- Lifts a 20 g toy, together with the vanes of the cage round it. It turns clockwise seen from above, at about 8,400 rpm in the air.
- Heights count from the floor under the toy.
- Drive: a plastic gear with a square shank, 3.6 mm with 0.83 mm corners, from 10.5 to 15.2 mm. A shoulder 5.2 mm across lies above it. The shank brings 1.8 mN m, and 3.7 at the start.
- Gear and propeller rise 0.3 mm together in flight.
- A pinion hangs down to 15.4 mm between radii 5.1 and 7.5 mm, and to 15.7 mm between 4.4 and 8.2 mm.
- Cage: posts reach in to radius 39.4 mm; the hub and vanes start at 19.4 mm. Spokes below reach 8.5 mm at radius 32 mm and 12.9 mm at 40 mm.
- A still cap underneath reaches 10.0 mm within radius 4.6 mm, and 10.5 mm within radius 2 mm.
- The cage may bend, and fingers may touch it.
- 300,000 a year.

Lift for little power calls for the widest disc that fits. At about 72 mm across, the tips keep 3.5 mm from the cage's posts, which leaves room for a bent cage.

Seen from above, the three cambered blades are 10.4 mm wide at radius 19 mm and 6.8 mm at the tip. Their pitch falls from 25.5° at radius 13.5 mm to 16.5° at the tip, where the air meets them faster. Measured upright, they are 0.95 mm thick in the middle and 0.7 mm at the edges, with round tip corners; square to the slope, the middle is 0.86 to 0.91 mm. Near the hub they stay low enough to pass under the pinion, even when raised by 0.3 mm.

PP is light and bends on contact. Injection moulding forms blades and boss in one shot. The boss is 9.2 mm across and 4.6 mm high, with a 3.54 mm square hole, 0.06 mm tight on the shank. Four pockets from below core it, so that it does not sink.

The part in CadQuery (millimetres):

```python
"""Propeller."""

import math
import cadquery as cq

DRAFT = 0.9
WALL = 0.8
SPLIT_Z = 18
DRIVE_SQUARE, DRIVE_PRESS = 3.6, 0.06
BLADES = 3
PROP_HUB_D, PROP_Z, PROP_TOP = 9.2, 10.6, 15.2
BLADE_ROWS = [(2.8, 6.4, 0, 12.5, 22), (8, 7.6, 0, 12.7, 23), (13.5, 9.4, 0.1, 13.3, 25.5), (19, 10.4, 0.2, 13.8, 23.5),
              (24.5, 10, 0.2, 14.3, 20.5), (30, 8.8, 0.1, 14.9, 18.5), (35.8, 6.8, 0, 15.6, 16.5)]
BLADE_T, BLADE_EDGE, BLADE_CAMBER, BLADE_CORNER = 0.95, 0.7, 0.55, 1.8


def lean(height, angle=DRAFT):
    return height * math.tan(math.radians(angle))


def station(distance):
    """The plane across a blade that lies along +x: sketch x is its offset, sketch y the height."""
    return cq.Workplane("YZ", origin=(distance, 0, 0))


def turned_section(points):
    """A solid of revolution from (radius, height) points."""
    return cq.Workplane("XZ").polyline(points).close().revolve(360, (0, 0, 0), (0, 1, 0))


def blade_line(row, rise=0):
    """Leading edge, middle and trailing edge of a blade's camber line. The leading edge is the high, clockwise one."""
    _, width, sweep, z, pitch = row
    half = width / 2
    return [(sweep - half, z + rise + lean(half, pitch)), (sweep, z + rise + BLADE_CAMBER), (sweep + half, z + rise - lean(half, pitch))]


def blade():
    sections = []
    for row in BLADE_ROWS:
        top_lead, _, top_trail = blade_line(row, BLADE_EDGE / 2)
        low_lead, _, low_trail = blade_line(row, -BLADE_EDGE / 2)
        top_middle = blade_line(row, BLADE_T / 2)[1]
        low_middle = blade_line(row, -BLADE_T / 2)[1]
        sections.append(
            station(row[0])
            .moveTo(*top_lead)
            .threePointArc(top_middle, top_trail)
            .lineTo(*low_trail)
            .threePointArc(low_middle, low_lead)
            .close()
            .val()
        )
    foil = cq.Workplane(obj=cq.Solid.makeLoft(sections))

    # round tip corners
    tip, width = BLADE_ROWS[-1][:2]
    corner_plane = cq.Workplane("XY", origin=(tip - BLADE_CORNER - 0.05, 0, PROP_Z))
    rounded = (
        corner_plane.box(2 * BLADE_CORNER + 0.02, width + 0.9, SPLIT_Z - PROP_Z, centered=(True, True, False), combine=False)
        .edges("|Z")
        .fillet(BLADE_CORNER)
    )
    corners = corner_plane.box(
        2 * BLADE_CORNER, 2 * width, SPLIT_Z - PROP_Z, centered=(False, True, False), combine=False
    ).cut(rounded)
    return foil.cut(corners)


def drive_hole():
    side = DRIVE_SQUARE - DRIVE_PRESS
    return (
        cq.Workplane("XY", origin=(0, 0, PROP_Z))
        .box(side, side, PROP_TOP - PROP_Z, centered=(True, True, False))
        .edges("|Z")
        .fillet(0.8)
    )


def make_propeller():
    r, middle = PROP_HUB_D / 2, (PROP_Z + PROP_TOP) / 2
    propeller = turned_section([(0, PROP_Z), (r - 0.05, PROP_Z), (r, middle), (r - 0.05, PROP_TOP), (0, PROP_TOP)])
    foil = blade()
    for k in range(BLADES):
        propeller = propeller.union(foil.rotate((0, 0, 0), (0, 0, 1), k * 360 / BLADES))

    # The square that takes the gear's torque, and four pockets that core the boss
    propeller = propeller.cut(drive_hole())
    rim = cq.selectors.BoxSelector(
        (-DRIVE_SQUARE, -DRIVE_SQUARE, PROP_TOP - 0.1), (DRIVE_SQUARE, DRIVE_SQUARE, PROP_TOP + 0.1), boundingbox=True
    )
    propeller = propeller.edges(rim).chamfer(0.3)
    pockets = (
        cq.Sketch()
        .circle(r - 0.85)
        .rect(DRIVE_SQUARE + 1.5, DRIVE_SQUARE + 1.5, mode="s")
        .rect(PROP_HUB_D, WALL, angle=45, mode="s")
        .rect(PROP_HUB_D, WALL, angle=135, mode="s")
    )
    return propeller.cut(cq.Workplane("XY", origin=(0, 0, PROP_Z)).placeSketch(pockets).extrude(2.8))


result = make_propeller()
```
